A robot's cast base stands on the floor and holds wiring. This part closes the round service opening in its underside.

- Opening 320 mm across, in a flat seat 364 mm across that is sunk 7 mm above the floor.
- Twelve M5 threads in the seat on a 344 mm circle, the first 15° off the forward axis. Their button heads are 9.5 mm across and 2.75 mm high.
- A flat gasket lies on the seat, 0.8 mm thick when squeezed.
- Nothing, screw heads included, may touch the floor.
- IP67: 1 m of water for half an hour. The floor gets hosed with cleaning agents.
- Removed only for work on the wiring.
- 1,500 a year.

The sunk seat sets the thickness. Of its 7 mm the gasket takes 0.8 and the screw heads 2.75, which leaves 3.45 mm, so I use 3 mm sheet and keep 0.45 mm off the floor, less the coating.

Mild steel is stiff enough at that. One metre of water is 0.01 MPa and presses the plate onto its gasket. With the rim clamped, the middle gives about 0.3 mm.

It is a plain disc of 362 mm, 1 mm clear of the seat's wall all round. Twelve 5.5 mm holes on the 344 mm circle put a screw every 90 mm, so the gasket is held down evenly. The disc needs no bends, so laser cutting makes it in one pass without a tool. Powder coat protects it from the wet floor.

CAD program (build123d, mm):

```python
"""Base plate."""

import math
from build123d import *

K_FACTOR = 0.38
CLEAR = {3: 3.4, 4: 4.5, 5: 5.5, 6: 6.6, 8: 9, 10: 11, 12: 13.5, 16: 18}
HATCH_SEAT_D = 364
HATCH_SCREWS = (344, 12, 5)


def polar(r, angle, centre=(0, 0)):
    return centre[0] + r * math.cos(math.radians(angle)), centre[1] + r * math.sin(math.radians(angle))


def allowance(thickness):
    """The flat length of a right-angled bend whose inner radius is the thickness."""
    return math.pi / 2 * (1 + K_FACTOR) * thickness


def holed(face, *rows):
    """A face less rows of round holes (points, diameter)."""
    return face.cut(*(Pos(*p) * Face(Wire.make_circle(d / 2)) for points, d in rows for p in points)).face()


def folded(flat, thickness, bends=()):
    """A blank on z = 0 with its right-angled bends (where it starts, heading of the flap, 1 up or -1 down), the outermost first."""
    solid = Solid.extrude(flat, (0, 0, thickness))
    for start, heading, way in bends:
        place = Pos(*start) * Rot(0, 0, heading)
        local = place.inverse() * solid
        near, flap = local.split(Plane.YZ, Keep.BOTTOM), local.split(Plane.YZ.offset(allowance(thickness)), Keep.TOP)
        axis = Axis((0, 0, thickness / 2 + way * 1.5 * thickness), (0, -way, 0))
        knee = Solid.revolve(max(near.faces().filter_by(Plane.YZ).group_by(Axis.X)[-1], key=lambda f: f.area), 90, axis)
        solid = place * near.fuse(knee, (Pos(-allowance(thickness), 0, 0) * flap).rotate(axis, 90)).solid()
    add(solid)


def disc(d):
    return Face(Wire.make_circle(d / 2))


def flat_ring(circle, count, start):
    return [polar(circle / 2, start + 360 * k / count) for k in range(count)]


def base_plate_outline():
    return holed(disc(HATCH_SEAT_D - 2), (flat_ring(*HATCH_SCREWS[:2], 180 / HATCH_SCREWS[1]), CLEAR[5]))


with BuildPart() as plate:
    folded(base_plate_outline(), 3)

result = plate.part
```
